Sixty times a year we must close the rear of a robot's elbow housing, where a motor sticks out.

Measure from the middle of the opening, which is 114 mm wide and 152 mm high, in a flat vertical face. The motor is 60 mm square. Its axis lies 11 mm to the right and 31 mm above the middle, and it ends 29 mm behind the face. Leave some space behind it for air and wiring.

The face has five M5 threads: at 64 mm left and right, both 24 mm and 66 mm up, and one 9 mm to the left, 83 mm below the middle. A gasket, 1.2 mm thick when squeezed, lies under the cover.

The housing swings fast past people's work and hoses, so no sharp corners, and keep it light. Grinding dust must stay out. A service fitter takes the cover off from behind.

The cover bears no load, must be light, and is needed sixty times a year. A mould wouldn't pay for that, so it is printed from PA12 powder and painted.

A hood as large as the opening stands 56 mm out from the flange's seating face. Its walls are 3 mm thick, so 53 mm remain inside. With the gasket, that leaves about 25 mm behind the motor. Nearly the whole opening stays free, and the motor's position off the middle doesn't matter.

The hood's four corners are rounded by 16 mm and its rear edge by 10 mm, so hoses slide off. The walls lean in by 2°.

Round the hood runs a flange 13 mm wide and 5 mm thick. It is thicker than the walls because it has to press the gasket evenly between screws that are up to 130 mm apart. Five plain 5.5 mm holes take the screws, whose heads are reached straight from behind.

The flange's outer rear edge is rounded by 1 mm. With the gasket it stands 6 mm off the housing's face, where a hose could catch on a square edge.

The model, in build123d:

```python
"""Tail cover. x points forward, y to the left and z up; the flange seats at x = -120, and the middle of the opening lies at y = 11, z = 84."""

import math
from collections import namedtuple
from build123d import *

EDGE_BREAK = 0.5
PITCH = {3: 0.5, 4: 0.7, 5: 0.8, 6: 1, 8: 1.25, 10: 1.5, 12: 1.75, 16: 2, 20: 2.5}
CLEAR = {3: 3.4, 4: 4.5, 5: 5.5, 6: 6.6, 8: 9, 10: 11, 12: 13.5, 16: 18.5}
SHELL_T = 3
TAIL_X, TAIL_Y, TAIL_Z, TAIL_END = -120, (-46, 68), (8, 160), -176
WAYS = {"+X": Vector(1, 0, 0), "-X": Vector(-1, 0, 0), "+Y": Vector(0, 1, 0), "-Y": Vector(0, -1, 0), "+Z": Vector(0, 0, 1), "-Z": Vector(0, 0, -1)}


def level(axis, at):
    """The sketch plane across an axis; its own two axes are the other two, in the order x, y, z."""
    return {"X": Plane.YZ.offset(at), "Y": Plane.XZ.offset(-at), "Z": Plane.XY.offset(at)}[axis]


def shape(corners, radius=0):
    with BuildSketch() as outline:
        with BuildLine():
            Polyline(*corners, close=True)
        make_face()
        if radius:
            fillet(outline.vertices(), radius)
    return outline.face()


def oblong(u, v, radius=0):
    """A rectangle; each side is a span, or a width about the middle."""
    (u0, u1), (v0, v1) = [side if isinstance(side, tuple) else (-side / 2, side / 2) for side in (u, v)]
    return shape([(u0, v0), (u1, v0), (u1, v1), (u0, v1)], radius)


def prism(outline, axis, start, end, draft=0, edge=0):
    """An outline drawn out along an axis, with draft toward its end and that end's edge rounded."""
    with BuildPart() as body:
        extrude(outline if outline.normal_at().Z > 0 else -outline, amount=abs(end - start), taper=draft)
        if edge:
            fillet(body.faces().sort_by(Axis.Z)[-1].edges(), edge)
    backward = (end < start) != (axis == "Y")
    return (body.solid().mirror(Plane.XY) if backward else body.solid()).moved(level(axis, start).location)


def pad(*sizes, mode=Mode.ADD, **more):
    add(prism(*sizes, **more), mode=mode)


def pocket(*sizes, **more):
    pad(*sizes, mode=Mode.SUBTRACT, **more)


def revolved(profile, axis="Z", at=(0, 0)):
    """A profile (radius, place along the axis) turned about an axis."""
    with BuildPart() as body:
        revolve(Plane.XZ * (profile if isinstance(profile, Face) else shape(profile)), axis=Axis.Z)
    turn = {"X": Rot(0, 90, 0), "Y": Rot(-90, 0, 0), "Z": Rot(0, 0, 0)}[axis]
    return body.solid().moved(Pos(level(axis, 0).from_local_coords(at)) * turn)


Holes = namedtuple("Holes", "mouths out d depth kind")


def holes(way, at, spots, d, depth, kind="through"):
    return Holes([level(way[1], at).from_local_coords(spot) for spot in spots], WAYS[way], d, depth, kind)


def pilot(row):
    """Diameter and full depth of the drilled hole under a blind thread or reamed hole."""
    return (round((row.d - PITCH[row.d]) * 20) / 20, row.depth + 3 * PITCH[row.d]) if "tap" in row.kind else (row.d - 0.2, row.depth + 0.5)


def drill(table):
    cutters = []
    for row in table.values() if isinstance(table, dict) else table:
        profile = [(0, 0), (row.d / 2, 0), (row.d / 2, -row.depth), (0, -row.depth)]
        if row.kind in ("tap", "ream"):
            d, depth = pilot(row)
            profile[3:] = [(d / 2, -row.depth), (d / 2, -depth), (0, -depth - d / 2 * math.tan(math.radians(20 if row.kind == "tap" else 31)))]
        if row.kind == "seat":
            profile[1:2] = [(row.d / 2 + EDGE_BREAK, 0), (row.d / 2, -EDGE_BREAK)]
        cutter = revolved(profile)
        cutters += [cutter.moved(Plane(mouth, z_dir=row.out).location) for mouth in row.mouths]
    add(cutters, mode=Mode.SUBTRACT, clean=False)


def inset(outline, amount):
    return Face(outline.outer_wire().offset_2d(-amount))


TAIL_SCREWS = [(y, z) for y in (TAIL_Y[0] - 7, TAIL_Y[1] + 7) for z in (TAIL_Z[0] + 100, TAIL_Z[1] - 10)] + [(20, TAIL_Z[0] - 7)]
TAIL_COVER_HOLES = [holes("-X", TAIL_X - 5, TAIL_SCREWS, CLEAR[5], 5)]

opening = oblong(TAIL_Y, TAIL_Z, 16)
with BuildPart() as part:
    pad(inset(opening, -13), "X", TAIL_X, TAIL_X - 5, edge=1)
    pad(opening, "X", TAIL_X, TAIL_END, draft=2, edge=10)
    pocket(inset(opening, SHELL_T), "X", TAIL_X, TAIL_END + SHELL_T, draft=2, edge=7)
    drill(TAIL_COVER_HOLES)

result = part.part
```
